Rotor shaft for a 3,000 rpm servo motor, 2 Nm steady and 7.6 Nm peak. Positions are from the motor's mounting face, rearward.

- Drive end: 14 mm, 30 long, in front of the face.
- Lip seal, 17 mm bore: 0 to 5.
- Ball bearing 17 × 35 × 10: 7.5 to 17.5, free to slide in its housing.
- Sheet stack, 20 mm bore with a 3.8 mm wide tab that reaches in to 8.8 mm from the axis: 34 to 106. It is three packs of 24 mm. Each pack's six poles must be turned 6.67° from those of the pack before.
- Brake hub, 17 mm bore, with a 5 × 5 × 8 key: 120.5 to 130.5. It takes 3.8 Nm.
- Ball bearing 15 × 32 × 9: 162 to 171. This one locates the rotor.
- Encoder with a 1:3 cone, 9.25 mm at its wide end, and an M5 screw in its centre: shaft end at 183.

The sheets run hot, up to class F. 400 a year.

Only the 27 mm collar in front of the stack is thick. From there the diameters step down both ways, so each part slides on from its own end without scraping another's seat. For this the seal's track is 16.95 mm from 0 to 7: at the 17.01 mm of the seat behind it, the front bearing would have to be pressed over the track and could score it. C45 is ample for the torque: 7.6 Nm in the 14 mm end gives 14 MPa of shear. Left soft, though, it lets the seal's lip wear a groove at 2.7 m/s, so the track is induction-hardened to at least 45 HRC before it is ground.

Three keyways run the full length of the stack, each 126.67° on from the one before. That is two pole pitches of 60° plus the 6.67° wanted, so identical sheets make all three packs, each in its own keyway. The keyway floors lie 8.6 mm off the axis, just above the brake hub's seat, so the cutter runs out without touching it.

The sheet seat is 19.92 mm for a slip fit, as the packs are bonded. Bearing seats are 0.01 mm oversize, and a circlip groove behind the rear bearing locates the rotor.

The encoder's cone is cut first and then takes a lathe centre ground to the same 1:3, as the usual 60° point would bear only on its rim. The drive end has a 60° centre hole, drilled 3.15 mm and 6.7 mm wide at its mouth, as without one the shaft can't be held between centres. All seats are ground in one holding, so they run true to the cone.

CAD program (build123d, mm):

```python
"""Motor shaft.

It is built along Z, rearward from the tip of its drive end at z = 0, so the motor's mounting face is at z = 30.
Stations count rearward from the gearmotor's output face, which lies 136 in front of that mounting face.
"""

from math import dist, radians, tan
from build123d import *

LEAD = 0.5                      # lead-in chamfer
EDGE = 0.3                      # broken edge
SEAT = 0.01                     # a bearing's journal over its bore, m5
PRESS = 0.03                    # interference of a press fit
SLIP = 0.08
PITCH = {2.5: 0.45, 3: 0.5, 4: 0.7, 5: 0.8, 6: 1, 8: 1, 12: 1.5, 55: 1.5}
DRILL_POINT = 140
MOTOR_AT = 136
FLANGE_D = 118
SHAFT_D = 14
SHAFT_LEN = 30
FRONT_BEARING = (17, 35, 10)
REAR_BEARING = (15, 32, 9)
FRONT_BEARING_AT = 143.5
FRONT_BEARING_END = FRONT_BEARING_AT + FRONT_BEARING[2]
LIP_TRACK_D, LIP_TRACK_END = 16.95, MOTOR_AT + 7        # the front bearing passes over it; induction-hardened to at least 45 HRC, then ground
STACK_AT = 170
BRAKE_END = 295
REAR_BEARING_AT = BRAKE_END + 3                         # it locates the rotor, and the front bearing floats
REAR_BEARING_END = REAR_BEARING_AT + REAR_BEARING[2]
SLOTS = 18
POLES = 6
MAGNET_ROWS = 3
CORE_BORE = 20
CORE_SEAT_D = CORE_BORE - SLIP
CORE_KEY_W = 4
CORE_KEY_FLOOR = 8.6
STAGGER = 360 / SLOTS / MAGNET_ROWS                     # from row to row; their cogging cancels to 1.6 % of the rated torque
ROW_TURNS = [row * (2 * 360 / POLES + STAGGER) for row in range(MAGNET_ROWS)]
SHAFT_AT, SHAFT_END, SHAFT_COLLAR_D, SHAFT_COLLAR_AT = MOTOR_AT - SHAFT_LEN, 319, 27, STACK_AT - 4
BRAKE_HUB_AT, BRAKE_HUB_END, BRAKE_SEAT_D = 256.5, 266.5, 17
CORE_KEY_END = BRAKE_HUB_AT + 1
KEY_W, KEY_LEN, KEY_DEPTH, KEY_AT = 5, 8, 3, 261.5      # DIN 6885 A
TAPER_D, TAPER_LEN, TAPER = 9.25, 9, 1 / 3              # the encoder's 1:3 cone
ENCODER_THREAD = 19
MOTOR_SHAFT = (
    [(SHAFT_D, SHAFT_AT, LEAD), (SHAFT_D, MOTOR_AT), (LIP_TRACK_D, MOTOR_AT, LEAD), (LIP_TRACK_D, LIP_TRACK_END),
     (FRONT_BEARING[0] + SEAT, FRONT_BEARING_AT), (FRONT_BEARING[0] + SEAT, FRONT_BEARING_END), (21, FRONT_BEARING_END),
     (21, SHAFT_COLLAR_AT), (SHAFT_COLLAR_D, SHAFT_COLLAR_AT, LEAD), (SHAFT_COLLAR_D, STACK_AT, EDGE), (CORE_SEAT_D, STACK_AT), (CORE_SEAT_D, BRAKE_HUB_AT, LEAD),
     (BRAKE_SEAT_D + PRESS, BRAKE_HUB_AT), (BRAKE_SEAT_D + PRESS, BRAKE_HUB_END + 1), (BRAKE_SEAT_D - 0.2, BRAKE_HUB_END + 2), (BRAKE_SEAT_D - 0.2, REAR_BEARING_AT),
     (REAR_BEARING[0] + SEAT, REAR_BEARING_AT), (REAR_BEARING[0] + SEAT, REAR_BEARING_END + 3), (REAR_BEARING[0] - 0.2, REAR_BEARING_END + 4), (REAR_BEARING[0] - 0.2, SHAFT_END, LEAD)], [])
SHAFT_TAPER = [(TAPER_D - TAPER * TAPER_LEN, SHAFT_END - TAPER_LEN), (TAPER_D, SHAFT_END)]
CENTRE_D, CENTRE_MOUTH_D, CENTRE_DEPTH, CENTRE_ANGLE = 3.15, 6.7, 5.9, 60     # the drive end's centre hole; its drill's point is left out
CENTRE_CONE_END = SHAFT_AT + (CENTRE_MOUTH_D - CENTRE_D) / 2 / tan(radians(CENTRE_ANGLE / 2))
DRIVE_CENTRE = [(CENTRE_MOUTH_D, SHAFT_AT), (CENTRE_D, CENTRE_CONE_END), (CENTRE_D, SHAFT_AT + CENTRE_DEPTH)]
SHAFT_CLIP_GROOVE = (REAR_BEARING[0] + SEAT, 14.3, REAR_BEARING_END, 1.1)     # DIN 471


def chamfered(steps):
    """The (radius, station) points of a closed turned outline, with its chamfers cut."""
    plain, points = [(step[0] / 2, step[1]) for step in steps], []
    for k, (step, here) in enumerate(zip(steps, plain)):
        if len(step) == 2:
            points.append(here)
            continue
        for other in (plain[k - 1], plain[(k + 1) % len(plain)]):
            share = step[2] / dist(here, other)
            points.append((here[0] + (other[0] - here[0]) * share, here[1] + (other[1] - here[1]) * share))
    return points


def half_section(outside, inside, origin=0):
    """The sketch that is revolved for a turned piece, with the station 'origin' at z = 0."""
    inside = inside or [(0, outside[0][1]), (0, outside[-1][1])]
    with BuildSketch(Plane.XZ) as sketch:
        with BuildLine():
            Polyline([(r, z - origin) for r, z in chamfered(outside + inside[::-1])], close=True)
        make_face()
    return sketch.sketch


def bore_section(inside, origin):
    """The sketch that is revolved to cut a stepped or conical bore, with any lead-ins."""
    first, last = inside[0][1], inside[-1][1]
    points = chamfered([(2 * FLANGE_D, first), *inside, (2 * FLANGE_D, last)])[1:-1]
    with BuildSketch(Plane.XZ) as sketch:
        with BuildLine():
            Polyline([(r, z - origin) for r, z in [(0, first), *points, (0, last)]], close=True)
        make_face()
    return sketch.sketch


def groove(d, floor_d, station, width, origin=0):
    """The sketch that is revolved for a groove, outside or inside."""
    mouth = d + (0.2 if d > floor_d else -0.2)
    return half_section([(max(mouth, floor_d), station), (max(mouth, floor_d), station + width)], [(min(mouth, floor_d), station), (min(mouth, floor_d), station + width)], origin)


def drilled(d, depth):
    """A blind hole into -Z, with the drill's point."""
    with BuildPart() as hole:
        revolve(half_section([(d, -depth), (d, 0)], [(0, -depth - d / 2 / tan(radians(DRILL_POINT / 2))), (0, 0)]), Axis.Z)
    return hole.part


def core_depth(size, depth):
    return depth + 2 * PITCH[size]


def tapped(size, depth):
    """A blind tapped hole into -Z: the thread, and the core hole under it."""
    with BuildPart() as hole:
        add(drilled(size - PITCH[size], core_depth(size, depth)))
        Cylinder(size / 2, depth, align=(Align.CENTER, Align.CENTER, Align.MAX))
    return hole.part


with BuildPart() as shaft:
    revolve(half_section(*MOTOR_SHAFT, SHAFT_AT), Axis.Z)
    revolve(groove(*SHAFT_CLIP_GROOVE, SHAFT_AT), Axis.Z, mode=Mode.SUBTRACT)
    revolve(bore_section(SHAFT_TAPER, SHAFT_AT), Axis.Z, mode=Mode.SUBTRACT)
    revolve(bore_section(DRIVE_CENTRE, SHAFT_AT), Axis.Z, mode=Mode.SUBTRACT)
    with Locations((0, 0, SHAFT_END - SHAFT_AT)):
        add(tapped(5, ENCODER_THREAD), mode=Mode.SUBTRACT)
    with BuildSketch(Plane.YZ.offset(BRAKE_SEAT_D / 2 - KEY_DEPTH)):
        with Locations((0, KEY_AT - SHAFT_AT)):
            SlotOverall(KEY_LEN, KEY_W, rotation=90)
    extrude(amount=2 * KEY_DEPTH, mode=Mode.SUBTRACT)
    for turn in ROW_TURNS:
        with BuildSketch(Rot(0, 0, turn) * Plane.YZ.offset(CORE_KEY_FLOOR).location):
            with Locations((0, (STACK_AT + CORE_KEY_END) / 2 - SHAFT_AT)):
                SlotCenterToCenter(CORE_KEY_END - STACK_AT, CORE_KEY_W, rotation=90)
        extrude(amount=SHAFT_COLLAR_D / 2, mode=Mode.SUBTRACT)

result = shaft.part
```
